We need the bottom of a small industrial truck's rear chassis, 120 a year. Datum: x forward from the rear wheels' steering axes, y left from the truck's middle, z up from the floor.

It closes the box between a cross wall at x = 360, side walls with inner faces at y = ±540, and a curved rear wall whose inner face has radius 2,070 and stands at x = −210 in the middle. Behind x = −20 the outer corners belong to other equipment.

A steered drive unit at y = 230 sweeps a radius of 178. A caster at y = −300 sweeps 112, under a plate 180 long and 220 wide. Both are fitted from below.

About 440 kg of ballast stands on it at z = 100. A cylinder bracket 155 wide, from y = −135 to 20 at x = 270, pulls forward with 20 kN, 60 above the top face. Keep 70 of ground clearance. Indoor use.

The piece is a flat floor with two large openings, so I laser-cut it from S355 plate and weld it to its neighbours.

The ballast fixes the top at 100, and ground clearance allows 30 below that. I use 25. The thickness also suits the bracket: its pull acts 72.5 above the plate's middle, and 20 kN × 72.5 mm over a strip 155 wide bends the plate to about 90 MPa.

Both wheel wells open to the rear. The drive well is 380 wide and runs forward to x = 200, which leaves at least 12 round the unit's widest sweep. Its front corners have a radius of 150, which follows the sweep and keeps steel in the corners. The caster well is 290 wide and runs to x = 145. It clears the swinging wheel by 33 and lets the 220 wide plate through.

Between the wells a tongue 195 wide runs back to the rear wall, so the floor ties front and rear together. The outer strips stop at x = −20.

The part in build123d (millimetres):

```python
"""Base plate."""

from math import cos, radians, sin, sqrt, tan, acos
from build123d import *

HALF, WALL = 550, 10
INNER = HALF - WALL
THICK = 20                                         # the curved rear wall's thickness
SILL = 75
BASE_TOP = 100
SEAM_X = -20
CROSS_X = 360
CORNER_R, CORNER_LEAD, CORNER_TURN, CORNER_TAIL = 155, 15, 80, 60
DRIVE_Y = 230
WELL_R = 190
WELL_FRONT = 200
CASTER_Y = -300
ADD = Mode.ADD
FLATS = {"x": Plane.YZ, "y": Plane.XZ, "z": Plane.XY}
X, Y, Z = Vector(1, 0, 0), Vector(0, 1, 0), Vector(0, 0, 1)
WAYS = {"x": X, "y": Y, "z": Z}


def polar(r, turn, centre=(0, 0)):
    return centre[0] + r * cos(radians(turn)), centre[1] + r * sin(radians(turn))


def via(point):
    """In an outline: the side between its neighbours is an arc through this point."""
    return (*point, "via")


def outline(corners):
    """A closed sketch through corners (u, v) or (u, v, radius)."""
    stops = []
    for before, corner, after in zip(corners[-1:] + corners[:-1], corners, corners[1:] + corners[:1]):
        at, radius = Vector(corner[:2]), corner[2] if len(corner) > 2 else 0
        if radius == "via" or not radius:
            stops.append((at, radius == "via"))
            continue
        back, on = (Vector(before[:2]) - at).normalized(), (Vector(after[:2]) - at).normalized()
        half = acos(back.dot(on)) / 2
        stops += [(at + back * radius / tan(half), False), (at + (back + on).normalized() * radius * (1 / sin(half) - 1), True),
                  (at + on * radius / tan(half), False)]
    with BuildSketch() as sketch:
        edges = []
        for k, (start, on_arc) in enumerate(stops):
            (middle, arc), (end, _) = stops[(k + 1) % len(stops)], stops[(k + 2) % len(stops)]
            if arc:
                edges.append(Edge.make_three_point_arc(start, middle, end))
            elif not on_arc and (middle - start).length > 1e-6:
                edges.append(Edge.make_line(start, middle))
        make_face(edges)
    return sketch.sketch


def prism(axis, corners, start, end, mode=ADD):
    """Extrudes an outline along x (drawn in y, z), y (in x, z) or z (in x, y)."""
    extrude(Pos(WAYS[axis] * start) * (FLATS[axis] * outline(corners)), amount=end - start, dir=WAYS[axis], mode=mode)


def corner_vertex(turn):
    return SEAM_X - CORNER_LEAD - CORNER_R * tan(radians(turn / 2)), HALF


TAIL_END = polar(CORNER_R * tan(radians(CORNER_TURN / 2)) + CORNER_TAIL, 180 + CORNER_TURN, corner_vertex(CORNER_TURN))
SKIRT_TURN = 90 - CORNER_TURN
SKIRT_R = TAIL_END[1] / sin(radians(SKIRT_TURN))
SKIRT_CENTRE = (TAIL_END[0] + SKIRT_R * cos(radians(SKIRT_TURN)), 0)


def skirt(y, inset=0):
    return SKIRT_CENTRE[0] - sqrt((SKIRT_R - inset) ** 2 - y ** 2), y


drive, caster = (DRIVE_Y - WELL_R, DRIVE_Y + WELL_R), (CASTER_Y - 145, CASTER_Y + 145)
with BuildPart() as part:
    prism("z", [(CROSS_X, -INNER), (CROSS_X, INNER), (SEAM_X, INNER), (SEAM_X, drive[1]), (WELL_FRONT, drive[1], 150), (WELL_FRONT, drive[0], 150),
                skirt(drive[0], THICK), via(skirt(0, THICK)), skirt(caster[1], THICK), (145, caster[1], 40), (145, caster[0], 40),
                (SEAM_X, caster[0]), (SEAM_X, -INNER)], SILL, BASE_TOP)

result = part.part
```
